Design the scroll that gathers the air from a dehumidifier's drum fan and sends it up to the outlet. Datum: floor, mid-width, mid-depth; x forward, mm.

The wheel's axis is at y 10, z 366. Its ring is 160 across and starts at x 26; its blades begin at 130 across and end at x 78. It turns clockwise seen from the front and moves 150 m³/h. Behind stands a frame with its face at x 20, y ±93, up to z 445, through which the air arrives; it has holes for 3.5 screws at y ±96, z 309 and 423. In front is the cabinet's wall, bowed to 1,337 radius, inner face at x 90. The outlet's underside is at z 465, and its grid, y -98 to 73, hangs 3 lower.

Keep 3 clear of the wheel. Motor and wiring are close by, so it must not feed a flame. Parts cost is tight at 100,000 a year.

To save a part, I leave the scroll open at the front and let the cabinet's wall close it. The side walls follow the wall's bow at 0.7 mm. Some air leaks through that gap, which I accept for the cost.

The spiral is three quarter-circles of 89, 99 and 106 mm radius that widen the way the wheel turns, then a straight wall up to the outlet. It comes closest at its start, 4.2 mm from the ring. A second upright wall at y 76 bounds the outlet's other side. The top stops 0.7 mm or more below the outlet.

The back plate is 2.5 mm thick and covers the frame's face. Its inlet narrows from 131 to 128 mm, just inside the blades' 130, and the plate stays 3.5 mm behind the ring. The plate runs out to y 105, because the spiral reaches y 104.4. An edge at y 102 is enough for the frame and its screws, but too short for the spiral: between z 346 and 383 the wall then overhangs it, and at worst only 0.4 mm of its 2.8 mm is joined to the plate, where it can crack.

With one side open it is a straight draw in flame-retardant PP: the core forms the scroll, and the walls taper from 2.8 mm at the plate to about 1.4 at the front. Four screws hold it to the frame.

CAD program (OpenSCAD, mm):

```openscad
// Fan housing.

$fn = 96;
eps = 0.01;

WALL = 2.5;
DRAFT = 1;
LEAST = 0.6;
SLOPE = tan(DRAFT);
STACK = 0.7; // gap to the cabinet's wall and below the outlet
CLEAR = 3.9; // clearance hole of a 3.5 screw
WIDTH = 276;
DEPTH = 185;
BOTTOM = 10;
TOP = 485;
SEAM = 5;
CORNER = 40;
BOW = 1340;
OUTLET_Z = 465;
COIL_Z = 290;
FAN = [0, 10, 366];
FRAME_X = [-19, 20];
FRAME_Y = 93;
COLUMN_Y = 96;
COLUMN_Z = 57; // four columns of the frame take the coil's screws behind and the scroll's in front
COLUMNS = [for (s = [-1, 1], t = [-1, 1]) [s * COLUMN_Y, FAN.z + t * COLUMN_Z]];
SCROLL_START = [4, 85.5];
SCROLL_RADII = [89, 99, 106];
INLET_D = 128;

back = FRAME_X[1];
front = FRAME_X[1] + WALL;
reach = 92 - front;
thinning = reach * tan(LEAST); // what each drafted side loses up to its tip

// The front body's room: drafted flanks, a bowed face, round corners; inset moves its flanks in.
module half(inset) {
    near = SEAM - 100;
    far = SEAM + 100;
    y = WIDTH / 2 - inset;
    r = CORNER - inset;
    translate([0, 0, BOTTOM])
        linear_extrude(TOP - BOTTOM)
            intersection() {
                translate([SEAM, -WIDTH / 2]) square([DEPTH, WIDTH]);
                offset(r) offset(delta = -r)
                    intersection() {
                        polygon([
                            [near, -y - 100 * SLOPE], [far, 100 * SLOPE - y],
                            [far, y - 100 * SLOPE], [near, y + 100 * SLOPE]
                        ]);
                        translate([DEPTH / 2 - BOW, 0]) circle(BOW - inset, $fn = 1440);
                    }
            }
}

// Stands a drawing of y and z upright at x and extrudes it forwards.
module upright(x, height, scale = 1) {
    translate([x, 0, 0])
        rotate([90, 0, 90])
            linear_extrude(height, scale = scale)
                children();
}

// the spiral: three tangent quarter arcs and a straight run up to the outlet
r1 = SCROLL_RADII[0];
r2 = SCROLL_RADII[1];
r3 = SCROLL_RADII[2];
y0 = FAN.y + SCROLL_START[0];
z0 = FAN.z + SCROLL_START[1];
y1 = y0;
z1 = z0 - r1;
y2 = y1 + r1 - r2;
z2 = z1;
y3 = y2;
z3 = z2 - r2 + r3;
end_y = y3 - r3;

// Points of a clockwise quarter arc without its last one, each as [y, z, outward angle].
function quarter_arc(y, z, r, from) =
    [for (a = [from : -1 : from - 89]) [y + r * cos(a), z + r * sin(a), a]];

spine = concat(
    quarter_arc(y1, z1, r1, 90),
    quarter_arc(y2, z2, r2, 0),
    quarter_arc(y3, z3, r3, -90),
    [[end_y, z3, -180], [end_y, OUTLET_Z - 1, -180]]
);

// once around the wall: outer side, round end, inner side, round start
rim = concat(
    spine,
    [for (a = [-195 : -15 : -345]) [end_y, OUTLET_Z - 1, a]],
    [for (i = [len(spine) - 1 : -1 : 0]) [spine[i].x, spine[i].y, spine[i].z - 180]],
    [for (a = [-105 : -15 : -255]) [y0, z0, a]]
);

function rim_points(x, w) = [for (p = rim) [x, p.x + w * cos(p.z), p.y + w * sin(p.z)]];

module scroll() {
    n = len(rim);
    polyhedron(
        points = concat(rim_points(front - eps, 1.4), rim_points(front + reach, 1.4 - thinning)),
        faces = concat(
            [[for (i = [n - 1 : -1 : 0]) i]],
            [[for (i = [0 : n - 1]) n + i]],
            [for (i = [0 : n - 1]) [i, (i + 1) % n, n + (i + 1) % n, n + i]]
        ),
        convexity = 6
    );
}

// the outlet's other wall
module outlet() {
    low = FAN.z + 60;
    high = OUTLET_Z + 0.3;
    size = [2.8, high - low];
    translate([0, FAN.y + 66, (low + high) / 2])
        upright(front - eps, reach + eps, [1 - 2 * thinning / size.x, 1 - 2 * thinning / size.y])
            square(size, center = true);
}

// the back plate
module plate() {
    left = end_y - 1.5;
    right = FRAME_Y + 12; // the right edge lies outside the spiral, so the plate carries the whole wall
    bottom = COIL_Z - 4;
    low = 200;
    high = FAN.z - 20;
    upright(back, WALL) {
        offset(1) offset(delta = -1)
            translate([left, bottom]) square([right - left, OUTLET_Z - bottom]);
        // the back plate follows the scroll's lower half
        for (q = [[y2, z2, r2, 110], [y3, z3, r3, -110]])
            intersection() {
                translate([q[0], q[1]]) circle(q[2] + 1.5, $fn = 360);
                translate([q[0] + q[3] / 2, (low + high) / 2])
                    square([abs(q[3]), high - low], center = true);
            }
    }
}

module above() {
    translate([back, 0, OUTLET_Z - STACK])
        rotate([0, LEAST, 0])
            translate([-200, -200, 0])
                cube([400, 400, 50]);
}

inlet_r = (INLET_D + 3) / 2;

module inlet() {
    translate([back - eps, FAN.y, FAN.z])
        rotate([0, 90, 0])
            cylinder(
                h = WALL + 2 * eps,
                r1 = inlet_r + eps * tan(30),
                r2 = inlet_r - (WALL + eps) * tan(30),
                $fn = 360
            );
}

module screws() {
    upright(back - eps, WALL + 2 * eps)
        for (p = COLUMNS)
            translate(p) circle(d = CLEAR);
}

difference() {
    intersection() {
        union() {
            plate();
            scroll();
            outlet();
        }
        half(WALL + STACK);
    }
    above();
    inlet();
    screws();
}
```
